This is the sacrificial middle of a sliding end stop on a heavy slewing machine. It normally just passes the push from one end piece to the other. If the machine ever overruns at full speed, it has to give way and soak up the blow, and is then thrown away.

- It sits between two flat steel faces, 60 mm wide and 70 mm high and 75 mm apart, and is welded to both all round.
- The stop slides in a curved channel with radii of 268.3 and 332.9 mm, 70.6 mm high. Over the middle 40 mm of that height both walls are cut back. The part's straight centre line is 296 mm from the curve's centre at its middle.
- Everyday push: up to 41 kN end to end, with no permanent set.
- Overrun: about 6 kJ, once.
- Yearly need: 600.

A thin round tube crushed end to end folds in rings and takes up energy over a long stroke, where a solid bar would only pass the blow on. Mild steel suits this, as it folds without cracking and welds easily.

I take 50 x 3 mm tube, sawn to 75 mm. Its section is π/4 x (50² − 44²) = 443 mm², so it yields at 443 x 235 = 104 kN, two and a half times the everyday push. Taking 6 kJ over 48 mm of its length means an average of 125 kN. I expect it to fold at about that force, but a crush test has to confirm it.

Until it folds, the outside clears the edges of the channel's inner wall, 20 mm above and below the tube's centre line, by √(27.7² + 20²) − 25 = about 9 mm at mid-length. The flank of a ring fold is about √(47 x 3) = 12 mm long. If two thirds of it go outward, 8 mm, the fold just clears those edges; if all of it does, it rubs. The crush test therefore has to be run in the channel, with the end pieces on. The end pieces close the tube, so a 3 mm hole in its side lets hot air out during welding.

CAD program (CadQuery, mm):

```python
"""Stop sleeve."""

import cadquery as cq

STOP_SLEEVE, SLEEVE_VENT = (50, 3, 75), (3, 4)  # diameter, wall, length; vent's diameter and depth

d, wall, length = STOP_SLEEVE
vent_d, vent_depth = SLEEVE_VENT

sleeve = (
    cq.Workplane("XY")
    .circle(d / 2)
    .circle(d / 2 - wall)
    .extrude(length / 2, both=True)
)
vent = cq.Workplane("XZ", origin=(0, d / 2, 0)).circle(vent_d / 2).extrude(vent_depth)

result = sleeve.cut(vent)
```
